A satellite antenna stands on a short mast above a drone's arm. Design the piece that holds the mast to the arm.

The arm is a thin aluminium tube, 40 mm outside, lying level. The mast is a 14 mm tube, upright, its axis crossing the arm's; its foot is 22 mm above the arm's axis. Mast, antenna and its plate weigh about 70 g and reach 155 mm above that axis. A 3 mm antenna lead comes out of an 8 mm hole in the top of the arm, right under the mast, and runs up inside it. A soft bush of the same diameter lines the way.

The arm's socket ends 10 mm inboard of the mast's axis. The arm must not be drilled further. The antenna carries a compass, so its heading must stay put under vibration and spray. Yearly need: 600.

With no more holes allowed in the arm, the collar grips by friction. It is a split ring, 40 mm inside and 46 mm outside, with two ears below. An M3 screw passes one ear and threads into the other, closing a 4.5 mm slit. The screw lies 26.5 mm below the axis, just outside the ring.

The socket leaves 10 mm on one side, so the collar is 18 mm long and stands 1 mm clear. A tower on top has a 14.2 mm bore, 10 mm deep, in which the mast is bonded. An 8 mm hole continues down to the arm for the bush and lead.

All of this is one profile with holes across it, so I mill it from 6061-T6 bar. Fillets of 2.5 mm join tower and ears to the ring. Tumbling removes sharp edges near the lead, and anodising resists the spray.

CAD program (FreeCAD, mm):

```python
"""Mast collar."""

import math

import FreeCAD as App
import Part
from FreeCAD import Vector

CLEAR = {3: 3.4, 4: 4.5, 5: 5.5, 6: 6.6}
BOND_GAP = 0.2
TUBE_D = 40
MAST_LEAD_D = 8  # in the tube's top, which thrust compresses
MAST_D = 14
MAST_FOOT = 22
COLLAR_D, COLLAR_W, COLLAR_TOWER, COLLAR_EAR, COLLAR_EAR_T, COLLAR_SLIT, COLLAR_SCREW_Z = 46, 18, 32, 31, 6, 4.5, -26.5


def rod(d, start, end):
    start, end = Vector(*start), Vector(*end)
    return Part.makeCylinder(d / 2, (end - start).Length, start, end - start)


ear = COLLAR_SLIT / 2 + COLLAR_EAR_T
half = COLLAR_W / 2

collar = rod(COLLAR_D, (-half, 0, 0), (half, 0, 0)).fuse([
    Part.makeBox(COLLAR_W, COLLAR_W, COLLAR_TOWER, Vector(-half, -half, 0)),
    Part.makeBox(COLLAR_W, 2 * ear, COLLAR_EAR, Vector(-half, -ear, -COLLAR_EAR)),
]).removeSplitter()

# the lengthwise edges where the tower and the ears meet the ring
corners = [
    e for e in collar.Edges
    if abs(e.BoundBox.XLength - COLLAR_W) < 0.01
    and abs(math.hypot(e.CenterOfMass.y, e.CenterOfMass.z) - COLLAR_D / 2) < 0.01
    and abs(e.CenterOfMass.y) < 12
]
collar = collar.makeFillet(2.5, corners)

collar = collar.cut(rod(TUBE_D, (-half, 0, 0), (half, 0, 0)))
collar = collar.cut(Part.makeBox(COLLAR_W, COLLAR_SLIT, COLLAR_EAR, Vector(-half, -COLLAR_SLIT / 2, -COLLAR_EAR)))
collar = collar.cut(rod(MAST_D + BOND_GAP, (0, 0, MAST_FOOT), (0, 0, COLLAR_TOWER)))
collar = collar.cut(rod(MAST_LEAD_D, (0, 0, 0), (0, 0, COLLAR_TOWER)))
collar = collar.cut(rod(CLEAR[3], (0, 0, COLLAR_SCREW_Z), (0, ear, COLLAR_SCREW_Z)))
collar = collar.cut(rod(3, (0, 0, COLLAR_SCREW_Z), (0, -ear, COLLAR_SCREW_Z)))

result = collar.removeSplitter()
Part.show(result)
```
